A hinged button under a lounger's right armrest pulls a cable. This housing carries both. Datum: the arm's flat underside, straight above the button's pivot; y runs forward, z down.

- Pivot pin: 4 mm, across the arm, at y 0, z 23. A second 4 mm pin at y 22, z 23 stops the button. Each pin has a straight knurl at one end, 4.2 mm over the teeth, that bites into the housing.
- The button is 18.4 mm wide at its hub. It sweeps to 42 mm ahead of the pivot and 8.7 mm behind it. Pressed, its face is at z 28.5.
- Cable ferrule: 7 mm neck, 2.7 mm long, between 11 mm collars; axis along y at z 6.4, front collar starting at y 45.5. It pushes rearward with 60 N.
- Two M4 threads in the arm, at y -20 on the centreline and y 53, 12.5 mm outboard. Their heads stand 1 mm proud and are 9 mm across.
- A hard press is 100 N, 34 mm ahead of the pivot.
- Outdoors; 2,000 a year.

Injection-moulded nylon (PA6) gives walls, screw ears and cable seat in one piece. The housing is a frame, open above and below; the arm closes its top. With 0.5 degrees of draft it comes out of a plain two-part mould. The pin holes run crosswise, so they are drilled afterwards, which saves side cores.

Inside it is 18.8 mm wide at the arm and, with the draft, 19.2 mm at the pivot, which leaves 0.4 mm on each side of the hub. The front and rear walls clear the button's sweep by 1 mm or more. At 28 mm deep, the rim lets a finger press the button right home.

The ferrule drops into a slot open toward the arm, which then traps it. Recesses in the two 3 mm ears take the thread heads, so the housing sits flat.

A hard press puts 100 x 34 / 22 = 155 N on the stop pin, about 9 MPa in the 2.2 mm walls.

CAD program (CadQuery, mm):

```python
"""Button housing."""

import math
import cadquery as cq

FERRULE_D = 7
BUTTON_DEEP = 23
BUTTON_TRAVEL = 15
FINGER_ARM, CABLE_ARM, STOP_ARM, BUTTON_PIN = 34, 17, 22, 4
CASE_W, CASE_DEEP, CASE_REAR, CASE_FRONT, CASE_WALL, CASE_R = 24, 28, 12.5, 45.5, 2.6, 4
EAR_R, EAR_T, CASE_SCREWS = 6.5, 3, ((0, -20), (-12.5, 53))
RIVET_HEAD = 9
RIVET_T = 1
BUTTON_SWING = 2 * math.degrees(math.asin(BUTTON_TRAVEL / 2 / FINGER_ARM))
CABLE_DEEP = BUTTON_DEEP - CABLE_ARM * math.cos(math.radians(BUTTON_SWING / 2))
CASE_PINS = [(0, BUTTON_DEEP), (STOP_ARM, BUTTON_DEEP)]  # the button's pivot, and its stop both ways


def housing_recesses():
    """Open toward the arm: room for the rivet nuts' heads, and the slot that the cable's ferrule drops into."""
    slot = FERRULE_D / 2 + 0.15
    ferrule_slot = (
        cq.Workplane("XZ", origin=(0, CASE_FRONT + 1, CABLE_DEEP))
        .moveTo(slot, 0)
        .threePointArc((0, slot), (-slot, 0))
        .lineTo(-slot - 0.2, -CABLE_DEEP)
        .lineTo(slot + 0.2, -CABLE_DEEP)
        .close()
        .extrude(CASE_WALL + 2)
    )
    rivet_heads = cq.Workplane("XY").pushPoints(CASE_SCREWS).circle(RIVET_HEAD / 2 + 0.3).extrude(RIVET_T)
    return ferrule_slot.union(rivet_heads)


middle, length = (CASE_FRONT - CASE_REAR) / 2, CASE_FRONT + CASE_REAR

ears = (
    cq.Workplane("XY")
    .pushPoints([(x, y - math.copysign(EAR_R, y)) for x, y in CASE_SCREWS])
    .slot2D(4 * EAR_R, 2 * EAR_R, 90)
    .extrude(EAR_T, taper=2)
)
case = (
    cq.Workplane("XY", origin=(0, middle, 0))
    .placeSketch(cq.Sketch().rect(CASE_W, length).vertices().fillet(CASE_R))
    .extrude(CASE_DEEP, taper=0.5)
)
cavity = (
    cq.Workplane("XY", origin=(0, middle, 0))
    .placeSketch(
        cq.Sketch()
        .rect(CASE_W - 2 * CASE_WALL, length - 2 * CASE_WALL)
        .vertices()
        .fillet(CASE_R - CASE_WALL)
    )
    .extrude(CASE_DEEP, taper=-0.5)
)
screw_holes = cq.Workplane("XY").pushPoints(CASE_SCREWS).circle(2.25).extrude(EAR_T)
pin_holes = cq.Workplane("YZ").pushPoints(CASE_PINS).circle(BUTTON_PIN / 2).extrude(CASE_W / 2, both=True)

result = (
    case.union(ears)
    .cut(cavity)
    .cut(screw_holes)
    .cut(housing_recesses())
    .cut(pin_holes)
)
```
